Two suction motors stand on this plate in a vacuum cleaner's head. Below it is vacuum, above it damp exhaust air. Datum: centre of its underside, mm.
- It rests on a bowl: an edge land at radius 182 to 184, six radial ribs, and a foam seal at radius 171 to 181. Bowl bosses for 4.2 mm screws at (±115, ±100).
- Motors at x ±88: fan casings 145 across, undersides at +23, air eyes 52 across. Each sits in a rubber cushion of 77.5 mm outer radius, 6 thick below the casing.
- A loose disc, radius 34, height 11, lies under each eye. It must close the air port and lift 9.
- A deck at +93.5 clamps the motors, screwed at (±135, ±86) and (0, ±60).
- Load: 24 kPa, 2.3 kN in all.
- Flame-retardant; 20,000 a year.

Suction tries to push the plate into the bowl. Held at its edge alone, a bare 3 mm plate would see 1.26 × 0.024 × (176/3)² = 104 MPa, too much for a damp moulding. So a grid of nine ribs, 27 mm high, and an edge wall stiffen it. The material is flame-retardant PA6-GF30, injection moulded. The underside is flat, for the seal and for a simple parting.

The ribs are cut down under each motor to make room for its cushion, and a ring wall holds the cushion's side. A second ring, 47 mm in radius, presses 0.8 mm into the rubber and parts intake from exhaust.

Inside that ring is a 60 mm port, which the disc overlaps by about 4 mm. Four bars guard it and leave about 2,190 mm² open. Six guides keep the disc centred with 0.8 mm of play.

Six hollow cones carry the deck's screw bosses up to +93.5 mm without thick plastic.

The model, in CadQuery:

```python
"""Motor plate. Here z = 0 is the rim of the cleaner's tank and the plate's underside lies at z = -38: add 38 to get heights from the underside."""

import cadquery as cq
from math import sqrt

wall, pilot, boss_r, boss_h, clear_d = 3, 3.3, 4.4, 15, 4.8  # mouldings, and their seats for 4.2 screws
motor_x = 88
motor_z = -15
fan_r = 72.5
fan_h = 65
sponge_gap = 5.5
cushion_t = 6
cushion_gap = 5.2
plate_z = -38
plate_r = 184
deck_under = motor_z + fan_h + sponge_gap
port_r = 30
disc_r = 34
chamber_r = 47
seat_r = fan_r + 5
mirrored = lambda x, y: [(i * x, j * y) for i in (-1, 1) for j in (-1, 1)]
motors = [(-motor_x, 0), (motor_x, 0)]
plate_screws = mirrored(115, 100)
deck_screws = [*mirrored(135, 86), (0, -60), (0, 60)]


def turned(*points):
    """A body of revolution about Z through (r, z) points."""
    return cq.Workplane("XZ").polyline(points).close().revolve(360, (0, 0, 0), (0, 1, 0))


def cone(r0, z0, r1, z1):
    return turned((0, z0), (r0, z0), (r1, z1), (0, z1))


def rib(a, b, z0, z1, root=2.4):
    """A drafted rib from a to b, with its root at z0."""
    a, b = cq.Vector(*a, z0), cq.Vector(*b, z0)
    plane = cq.Plane((a + b) * 0.5, b - a, (0, 0, 1))
    return cq.Workplane(plane).rect((b - a).Length, root).extrude(z1 - z0, taper=0.6)


def boss(z0, z1, r=boss_r, hole=pilot):
    """A screw boss with its root at z0 and its mouth at z1."""
    lean = abs(z1 - z0) * 0.01
    return turned((hole / 2 - lean, z0), (r + lean, z0), (r, z1), (hole / 2, z1))


def post(z0, z1, t=0):
    """The hollow cone that carries a boss to z1; with t, the room in it."""
    return cone(8 + (z1 - z0) * 0.04 - t, z0 - t, 8 - t, z1 - boss_h - t)


def at(points, *bodies):
    """The bodies, repeated at each of the points."""
    return cq.Workplane("XY").newObject(
        [body.val().moved(cq.Location((x, y, 0))) for x, y in points for body in bodies]
    )


top, crest, rib_top, low_top = plate_z + wall, motor_z - cushion_gap, motor_z + 8, motor_z - cushion_t - 1
plate = turned((0, plate_z), (plate_r, plate_z), (plate_r - 0.3, rib_top), (plate_r - 2.5, rib_top), (plate_r - 2.8, top), (0, top))
for y in (-125, -60, 0, 60, 125):
    x = sqrt((plate_r - 1.8) ** 2 - y * y) - 0.2
    plate = plate.union(rib((-x, y), (x, y), top, rib_top - 1, 2.8))
for x in (-motor_x - 8, -30, 30, motor_x + 8):
    y = sqrt((plate_r - 1.8) ** 2 - x * x)
    plate = plate.union(rib((x, -y), (x, y), top, rib_top - 1, 2.8))

guide = rib((disc_r + 0.8, 0), (chamber_r + 1, 0), top, low_top, 2)
guides = [guide.rotate((0, 0, 0), (0, 0, 1), 60 * i) for i in range(6)]
bars = [rib((-port_r - 2, y), (port_r + 2, y), plate_z, top, 3) for y in (-18, -6, 6, 18)]
plate = (
    plate.cut(at(motors, cone(seat_r - 0.1, low_top, seat_r + 0.2, rib_top)))
    .union(at(motors, turned((seat_r - 0.2, top), (seat_r + 3, top), (seat_r + 2.6, motor_z + 14), (seat_r + 0.3, motor_z + 14))))
    .union(at(motors, cone(chamber_r + 2.7, top, chamber_r + 2.5, crest)))  # its crest seals on the cushion
    .cut(at(motors, cone(chamber_r, top, chamber_r + 0.2, crest)))
    .union(at(motors, *guides))  # guides for the check disc
    .cut(at(motors, cone(port_r, plate_z, port_r + 0.2, top)))
    .union(at(motors, *bars))  # intake guard
)

plate = (
    plate.union(at(deck_screws, post(top, deck_under)))
    .cut(at(deck_screws, post(top, deck_under, wall)))
    .union(at(deck_screws, boss(deck_under - boss_h, deck_under)))
)
plate = plate.cut(
    cq.Workplane("XY", origin=(0, 0, top)).pushPoints(plate_screws).circle(clear_d / 2).extrude(4, both=True)
)

result = plate
```
